The user sets a boiler's water temperature with this knob, behind a small door. Distances are forward from the face of the steel panel it stands on.

- It pushes onto a 6 mm spindle with a flat, 4.6 over the flat. The flat runs from 6 mm to the spindle's end at 18.5.
- A nut, 16 across flats and 5 high, surrounds the spindle on the panel.
- The closed door's inner face is at 26.5.
- Marks on the panel begin 22 mm from the axis. The knob must show which one is set.
- It turns 135 degrees each way from the middle, against the thermostat's friction, and must not work loose.
- A spring ring for a 9.5 mm boss is available.
- It sits next to 230 V parts in a warm casing, so it must not feed a fire.
- Quantity: 3,000 a year.

Flame-retardant PA6 suits the warmth and the mains parts nearby, and moulding gives grip, pointer and spindle seat in one piece. The knob is 40 across, which keeps it inside the marks, and 20 high with a 1 mm raised pointer. Standing 1 mm off the panel, it clears the door by 4.5 mm.

The shell is 2 mm thick, with 2 degrees of draft and twelve shallow flutes for the fingers. Inside, an 11 mm boss hangs from the top and ends 3 mm clear of the nut.

Its D-shaped bore starts 0.1 mm under the spindle's size and widens toward the mouth, so that the core pulls out. A slit lets the spring ring close the boss on the spindle. The price of the draft is that only about 5 mm of the bore is tight by itself, so the ring matters.

The model, in FreeCAD:

```python
"""Thermostat knob. Its open rim is at z = 0, 1 mm forward of the panel's face."""

import math

import FreeCAD as App
import Part
from FreeCAD import Vector

KNOB_D = 40
KNOB_H = 20
KNOB_WALL = 2
KNOB_BOSS_D = 9.8
KNOB_BOSS_L = 11
SPINDLE_D = 6
SPINDLE_FLAT = 1.6

Z_AXIS = Vector(0, 0, 1)


def spindle_section(z, d=SPINDLE_D):
    flat = SPINDLE_FLAT + (d - SPINDLE_D) / 2
    x = math.sqrt((d / 2) ** 2 - flat**2)
    start = Vector(x, flat, z)
    end = Vector(-x, flat, z)
    arc = Part.Arc(start, Vector(0, -d / 2, z), end)
    return Part.Wire([arc.toShape(), Part.makeLine(end, start)])


def spindle_prism(top, d, length, taper):
    """D-shaped prism from top downwards, narrowing with a positive taper."""
    end_d = d - 2 * length * math.tan(math.radians(taper))
    return Part.makeLoft(
        [spindle_section(top, d), spindle_section(top - length, end_d)], True, True
    )


def rectangle(z, width, length):
    x, y = width / 2, length / 2
    return Part.makePolygon(
        [
            Vector(-x, -y, z),
            Vector(x, -y, z),
            Vector(x, y, z),
            Vector(-x, y, z),
            Vector(-x, -y, z),
        ]
    )


def rounded_cone(radius, height, fillet):
    """Cone with 2 degrees of draft and a rounded top edge."""
    cone = Part.makeCone(
        radius, radius - height * math.tan(math.radians(2)), height
    )
    top_edges = [e for e in cone.Edges if e.BoundBox.ZMin > height - 0.1]
    return cone.makeFillet(fillet, top_edges)


def knob_hollow():
    top = KNOB_H - KNOB_WALL
    boss_root = App.BoundBox(
        -KNOB_BOSS_D, -KNOB_BOSS_D, top - 0.5,
        KNOB_BOSS_D, KNOB_BOSS_D, top + 0.5,
    )
    slit_growth = 2 * KNOB_BOSS_L * math.tan(math.radians(1))
    # slit, for the ring to close the boss on the spindle
    slit = Part.makeLoft(
        [
            rectangle(top - 3, 1.2, KNOB_BOSS_D + 2),
            rectangle(
                top - 3 - KNOB_BOSS_L, 1.2 + slit_growth, KNOB_BOSS_D + 2 + slit_growth
            ),
        ],
        True,
        True,
    )
    hollow = rounded_cone(KNOB_D / 2 - KNOB_WALL, top, 1)
    hollow = hollow.cut(spindle_prism(top, KNOB_BOSS_D, KNOB_BOSS_L, 1))
    root_edges = [e for e in hollow.Edges if boss_root.isInside(e.BoundBox)]
    hollow = hollow.makeFillet(0.8, root_edges)
    hollow = hollow.fuse(spindle_prism(top, SPINDLE_D - 0.1, top, -0.5))
    return hollow.fuse(slit)


# finger flutes
flute = Part.makeCone(5, 5.8, KNOB_H, Vector(KNOB_D / 2 + 4.4, 0, 0))
flutes = [flute.rotated(Vector(), Z_AXIS, 15 + 30 * i) for i in range(12)]

# pointer, a slot 12 x 1.6 with 5 degrees of draft
pointer_r = 1.6 / 2
pointer_top_r = pointer_r - math.tan(math.radians(5))
pointer_y = 12 / 2 - pointer_r
pointer_end = Part.makeCone(
    pointer_r, pointer_top_r, 1, Vector(0, 10 + pointer_y, KNOB_H), Z_AXIS, 180
)
pointer_profile = Part.makePolygon(
    [
        Vector(-pointer_r, 10 - pointer_y, KNOB_H),
        Vector(pointer_r, 10 - pointer_y, KNOB_H),
        Vector(pointer_top_r, 10 - pointer_y, KNOB_H + 1),
        Vector(-pointer_top_r, 10 - pointer_y, KNOB_H + 1),
        Vector(-pointer_r, 10 - pointer_y, KNOB_H),
    ]
)
pointer = (
    Part.Face(pointer_profile)
    .extrude(Vector(0, 2 * pointer_y, 0))
    .multiFuse([pointer_end, pointer_end.rotated(Vector(0, 10, 0), Z_AXIS, 180)])
    .removeSplitter()
)

# turned so that the seam of the cone falls in a flute
knob = rounded_cone(KNOB_D / 2, KNOB_H, 2).rotated(Vector(), Z_AXIS, 15)
result = knob.cut(flutes).fuse(pointer).cut(knob_hollow()).removeSplitter()
Part.show(result)
```
